Needed: the one moving part of a pool cleaner's valve. It must open and shut by the water's force alone, about ten times a second, so that each stop of the water jolts the cleaner forward.

Measured from the centre of its 5 mm steel pin, across a duct:

- Duct: 31.8 mm wide at the pin, 30.8 mm at the floor 45.5 mm below.
- Upstream, a baffle passes no nearer than 135.5 mm. Water enters under its edge, 22 mm below the pin.
- Swing: 11°, from resting on the floor to a cover 9.5 mm above the pin.
- Wide open, a 22 mm ball must pass beneath.
- Suction 35 kPa, peaks 60 kPa; 45 N along the duct onto the pin.
- Gritty, chlorinated water; 25 million beats a season.
- 40,000 a year, plus spares.

With no spring allowed, shape must supply both strokes. Three lips overhang the head by 8 mm. At 35 kPa they give 0.035 × 8 × 30 = 8.4 N at 130 mm, about 1.1 N m to open. The nose is rounded to 4.5 mm so that the jet clings to it and draws it shut; behind a square edge the jet would break away.

The lips reach 134 mm, which leaves 1.5 mm to the baffle. Apart from the hub, only the head runs close to the walls, at 0.5 mm. Behind it the 3.5 mm plate is 29.4 mm wide and ends 55 mm from the pin. A narrow cored spine goes on to the hub, so water and grit escape past it.

Hard TPU takes the blows at both stops. It is injection moulded, drawn along the pin's direction. The 31 mm hub spreads the load: 45 / (5 × 31) = 0.3 MPa.

Whether it beats steadily depends on the head's gaps, which must be tuned in water.

The model, in CadQuery:

```python
"""Flapper, drawn about the pin's centre with its plate level toward -x. At rest in the duct the plate slopes 20.2° down to its nose.

DUCT_TOP, DUCT_FLOOR and the second figure of PIVOT are heights over the axis of the duct's outlet, 15 mm below the pin.
"""

import math
import cadquery as cq

WALL = 2.5
DRAFT = 1
CORE_DRAFT = 0.6
PLAY = 0.3
DUCT_HALF = 16
DUCT_TOP = 24.5
DUCT_FLOOR = -30.5
PIVOT = (190, 15)
PIVOT_D = 5
FLAP_HALF, FLAP_R, FLAP_T, FLAP_HUB_D, FLAP_HUB_HALF, FLAP_STROKE = 14.7, 134, 3.5, 11, 15.5, 11
FLAP_HEAD_T, FLAP_NOSE_R, FLAP_LIPS, FLAP_LIP_T, FLAP_LIP_L, FLAP_LIP_PITCH = 4, 4.5, 3, 1.6, 8, 4
FLAP_RIBS, FLAP_RIB_FROM, FLAP_RIB_PITCH, FLAP_RIB_H, FLAP_WEB = 5, 66, 11, 2, 4
FLAP_PLATE_FROM, FLAP_SPINE, FLAP_HEAD_GAP = 55, 9, 0.5


def sin(angle):
    return math.sin(math.radians(angle))


def cos(angle):
    return math.cos(math.radians(angle))


def tan(angle):
    return math.tan(math.radians(angle))


def drafted(sketch, amount, draft=DRAFT, both=False):
    """A closed outline extruded with draft, its corners kept sharp."""
    wire = sketch.vals()[-1]
    end = wire.offset2D(-abs(amount) * tan(draft), "intersection")[0].translate(sketch.plane.zDir * amount)
    body = cq.Workplane(obj=cq.Solid.makeLoft([wire, end], True))
    return body.union(drafted(sketch, -amount, draft)) if both else body


def side_prism(points, half, draft=DRAFT):
    """An outline in x and z, drawn to both sides of y = 0 with draft."""
    return drafted(cq.Workplane("XZ").polyline(points).close(), half, draft, both=True)


def duct_section(gap=0, pivot=0):
    """The channel as y and up, gap inside its drafted walls, with up measured from the height pivot."""
    half = [(DUCT_HALF - gap - (DUCT_TOP + 1 - up) * tan(CORE_DRAFT), up - pivot) for up in (DUCT_FLOOR - 1, DUCT_TOP + 1)]
    return half + [(-y, up) for y, up in half[::-1]]


HEEL_R = FLAP_R - FLAP_LIP_L
NOSE_UP = FLAP_NOSE_R - FLAP_T / 2
FLAP_SHUT = math.degrees(math.asin((PIVOT[1] - DUCT_FLOOR - FLAP_NOSE_R) / math.hypot(HEEL_R, NOSE_UP)) + math.atan(NOSE_UP / HEEL_R))
FLAP_HEAD = math.degrees(math.asin((DUCT_TOP - PIVOT[1]) / FLAP_R)) + FLAP_SHUT - FLAP_STROKE


def at(radius, below):
    """A point of the head, below its top by that length of arc."""
    angle = FLAP_HEAD - math.degrees(below / FLAP_R)
    return -radius * cos(angle), radius * sin(angle)


back, top = HEEL_R - FLAP_HEAD_T, FLAP_T / 2
outline = [(-HEEL_R, -top), (-FLAP_PLATE_FROM, -top), (-FLAP_PLATE_FROM, top)]
for k in range(FLAP_RIBS):
    x = -FLAP_RIB_FROM - k * FLAP_RIB_PITCH
    outline += [(x + 2, top), (x + 0.8, top + FLAP_RIB_H), (x - 0.8, top + FLAP_RIB_H), (x - 2, top)]
outline += [(-back, top), at(back, 14), at(back, 0.4)]
for k in range(FLAP_LIPS):
    lip = k * FLAP_LIP_PITCH
    outline += [at(HEEL_R, lip - 0.3)] * (k > 0) + [at(FLAP_R, lip), at(FLAP_R, lip + FLAP_LIP_T), at(HEEL_R, lip + FLAP_LIP_T + 0.3)]
outline += [(0.3 - HEEL_R, NOSE_UP + FLAP_NOSE_R), (-HEEL_R - FLAP_NOSE_R, NOSE_UP)]

# The round nose lets the jet cling to the plate; behind a square edge it would break away, and the flapper would hover.
profile = (
    cq.Workplane("XZ")
    .polyline(outline)
    .threePointArc((-HEEL_R - FLAP_NOSE_R * cos(45), NOSE_UP - FLAP_NOSE_R * sin(45)), outline[0])
    .close()
)
part = drafted(profile, DUCT_HALF, CORE_DRAFT, both=True)

# Only the head runs close to the duct's walls, and parallel to them. Behind that short land the plate is narrower, and grit falls through.
duct = (
    cq.Workplane("YZ")
    .polyline(duct_section(FLAP_HEAD_GAP, PIVOT[1]))
    .close()
    .extrude(-2 * FLAP_R)
    .rotate((0, 0, 0), (0, 1, 0), FLAP_SHUT)
)
part = part.intersect(duct)
part = part.cut(
    cq.Workplane("XY")
    .pushPoints([(1 - back, side * (FLAP_HALF + 1)) for side in (1, -1)])
    .box(FLAP_R, 2, 2 * FLAP_NOSE_R, centered=(False, True, True))
)

# Between plate and hub it is only a spine: the water above the plate gets out of its way there, and takes the grit along.
ridge, root = at(back + 1, 3), (-1, FLAP_HUB_D / 2 - 0.5)
knee = (-FLAP_RIB_FROM + 4, root[1] + (ridge[1] - root[1]) * (4 - FLAP_RIB_FROM - root[0]) / (ridge[0] - root[0]))
part = part.union(side_prism([(knee[0] + 1, 0), (knee[0] + 1, knee[1] - 0.5), ridge, (-back - 1, 0)], FLAP_WEB / 2))
part = part.union(side_prism([(root[0], -root[1]), root, knee, (knee[0], 0.3 - top)], FLAP_SPINE / 2))
near, far = -FLAP_HUB_D / 2 - 1, knee[0] + WALL
for side in (1, -1):  # cored out to an I-section
    pocket = (
        cq.Workplane("XZ")
        .workplane(offset=side * (FLAP_WEB / 2 - 0.5))
        .polyline([(near, WALL - root[1]), (near, root[1] - top), (far, knee[1] - WALL), (far, top + 0.5)])
        .close()
    )
    part = part.cut(drafted(pocket, side * FLAP_SPINE / 2, -DRAFT))

part = part.union(cq.Workplane("XZ").circle(FLAP_HUB_D / 2).extrude(FLAP_HUB_HALF, both=True, taper=CORE_DRAFT))
mouth = [(0, FLAP_HUB_HALF), (PIVOT_D / 2 + 0.6, FLAP_HUB_HALF), (PIVOT_D / 2 + PLAY / 2, FLAP_HUB_HALF - 0.6)]
part = part.cut(
    cq.Workplane("XY")
    .polyline(mouth + [(radius, -y) for radius, y in mouth[::-1]])
    .close()
    .revolve(360, (0, 0), (0, 1))
)

result = part
```
